- Closes the tail of a car-charging connector's grip and presses a two-part clamp onto the cable, 16.5 mm thick.
- Datum: the end face of the grip, 45.6 mm across. Depths run into it.
- Grip: inner thread M39 × 1.5, 12 mm long. Deeper in, the bore narrows from 38.4 mm to 37 mm at depth 22.5 mm.
- Clamp halves: closed on the cable, they form a cone, 34.4 mm across at depth 21.5 mm and 32.2 mm at depth 17.5 mm. Their teeth are then 0.8 mm deep in the cable's jacket, and a gap of 0.8 mm is left between the halves. Each half must be driven in by the 0.8 mm that its teeth bite, which takes 4 N m at the thread.
- Rubber boot: buttons into the tail with a neck 25.8 mm thick and 2.5 mm long, and a flange of 30.6 mm behind it.
- Pull on the cable: 130 N, from a tug and its own weight.
- -20 to +45 °C, rain, drops on concrete.
- 20,000 a year.

The clamp sits deep in the grip, so the nut has a skirt that reaches 21.5 mm in. Inside its end is a cone of about 15° that matches the clamp's. Tightening drives the halves together. A pull on the cable draws them further into the cone, so the grip grows with the load.

Before the teeth bite, each half stands 0.8 mm further out. The clamp's narrow end then measures 32.2 mm + 2 × 0.8 mm = 33.8 mm and still enters the skirt's 34.4 mm mouth. When the head lands on the grip, the teeth are fully in. The gap left between the halves is for the pull to close.

Glass-filled PA6 keeps the 1.3 mm thick skirt end stiff against this wedging. The nut is injection moulded; two jaws form its outer thread, which is 11 mm long.

The back wall is 2.5 mm thick, with a 25 mm hole. It fits the boot's neck and holds the flange behind it. The head is 45 mm across, nearly flush with the grip.

Eight curved slots, 7 mm deep, are sunk in the back. They thin the thick head for moulding and take the pegs of a spanner: 4 N m / (8 × 0.019 m) = 26 N on each. The outside has no flats, so an open-ended spanner finds no hold.

CAD program (CadQuery, mm):

```python
"""Tail nut. z runs out of the grip, whose end face lies at z = 80; the skirt points to -z."""

import cadquery as cq

HANDLE_L = 80
TAIL_R = 22.8
TAIL_THREAD = 39
TAIL_THREAD_L = 12
CLAMP_T = 4
CONE_AT = 58.5
CONE_R = 17.2
CONE_DROP = 1.1
TAIL_NUT_H = 9
BOOT_NECK = 13.5


def turned(*points, arc=360):
    """A profile of (r, z) points, revolved about z."""
    return cq.Workplane("XZ").polyline(points).close().revolve(arc, (0, 0, 0), (0, 1, 0))


r, start, end = TAIL_THREAD / 2, HANDLE_L - TAIL_THREAD_L + 1, HANDLE_L + TAIL_NUT_H
nut = turned((CONE_R - CONE_DROP, CONE_AT + CLAMP_T), (CONE_R, CONE_AT), (r - 1, CONE_AT), (r - 0.9, start), (r, start), (r, HANDLE_L), (TAIL_R - 0.3, HANDLE_L),
             (TAIL_R - 0.6, HANDLE_L + 5), (r + 1.4, end), (BOOT_NECK - 1, end), (BOOT_NECK - 1, end - 2.5), (r - 3.7, end - 2.5))

# slots in its back core it out, and take the spanner that tightens it to 4 N m
slot = turned((r - 1.5, HANDLE_L + 2), (r + 0.1, HANDLE_L + 2), (r + 0.3, end), (r - 1.7, end), arc=38)
for i in range(8):
    nut = nut.cut(slot.rotate((0, 0, 0), (0, 0, 1), i * 45))

result = nut
```
